A sealed outdoor charge controller needs its connection and rating text on the roof, and the same piece has to hide two filling holes.

- The roof is flat over 72.2 x 96.2 mm; beyond that its edges round off.
- The holes are 6.4 mm across, on the long centreline, 42 mm either side of the roof's centre. They are full of cured resin by then.
- The roof is powder-coated aluminium and reaches about 80 °C.
- Rain and handling must not lift the corners.
- Total height of the unit is limited, with 3.5 mm left above the roof.
- 20,000 a year.

Self-adhesive polyester film, 0.2 mm thick, stays flat at 80 °C and adds almost nothing to the height. A steel-rule die cuts it.

The size is 71 x 94 mm, nearly the whole flat area, to give the text the most room. It runs 1.8 mm past the outer edge of each filling hole, so there is film to stick down all round. The corners have a 3 mm radius, because a square corner is the first place to peel.

The price of the large size is in placing it: 0.6 mm is spare at each side and 1.1 mm at each end. A length of 96 mm would leave only 0.1 mm at each end. That is too little: a steel-rule die cuts to about ±0.25 mm, so a label could come out longer than the flat, and an end would then ride up on the rounded edge, stop or no stop, where handling can lift it. Even at 94 mm the operator needs a stop.

The part in CadQuery (millimetres):

```python
"""Label."""

import cadquery as cq

LABEL_W, LABEL_L, LABEL_T, LABEL_R = 71, 94, 0.2, 3

label = (
    cq.Workplane("XY")
    .rect(LABEL_W, LABEL_L)
    .extrude(LABEL_T)
    .edges("|Z")
    .fillet(LABEL_R)
)

result = label
```
